- Feet for a 1.2 kg tabletop robot, 207 mm high, four to a robot: 40,000 a year.
- The robot's underside is a flat disc of 51 mm radius. Four screw wells open in it at 39 mm radius, 90 degrees apart, each 7.3 mm across. The feet must hide them.
- The underside has recesses 0.6 mm deep, which will follow whatever outline is chosen. It must stand 0.4 mm clear of the table.
- A 2 N sideways push at the top, from any direction, must neither tip the robot nor slide it.
- Polished furniture, wiped now and then. Service staff remove the feet to reach the screws.

Tipping sets the outline. A 2 N push at 207 mm against 11.8 N of weight needs support 2 x 207 / 11.8 = 35 mm from the centre in every direction. An arc from 31.5 to 49.5 mm radius, 58 degrees long, gives 47 mm even between two pads. It also covers the screw well with at least 3.8 mm of land all round for the adhesive.

Not sliding takes a friction coefficient of only 2 / 11.8 = 0.17, which rubber exceeds easily. I use EPDM sheet with an adhesive back, cut on a steel-rule die. The pad is flat, so a mould would add nothing.

The thickness is 1 mm: 0.6 in the recess, which keeps the edge from being pushed off, and 0.4 below it. Corners are rounded to 2 mm so that they don't start to peel.

CAD program (FreeCAD, mm):

```python
"""Foot pad."""

import math

import FreeCAD as App
import Part
from FreeCAD import Vector

PAD_R, PAD_HALF, PAD_T = (31.5, 49.5), 29, 1


def polar(radius, degrees):
    return Vector(radius * math.cos(math.radians(degrees)), radius * math.sin(math.radians(degrees)), 0)


def arc_strip(inner, outer, start, end):
    """The part of a ring between two angles."""
    middle = (start + end) / 2
    return Part.Face(Part.Wire([
        Part.Arc(polar(outer, start), polar(outer, middle), polar(outer, end)).toShape(),
        Part.LineSegment(polar(outer, end), polar(inner, end)).toShape(),
        Part.Arc(polar(inner, end), polar(inner, middle), polar(inner, start)).toShape(),
        Part.LineSegment(polar(inner, start), polar(outer, start)).toShape(),
    ]))


pad = arc_strip(*PAD_R, -PAD_HALF, PAD_HALF).extrude(Vector(0, 0, PAD_T))
corners = [e for e in pad.Edges if e.BoundBox.ZLength > PAD_T / 2]
pad = pad.makeFillet(2, corners)

result = pad
Part.show(result)
```
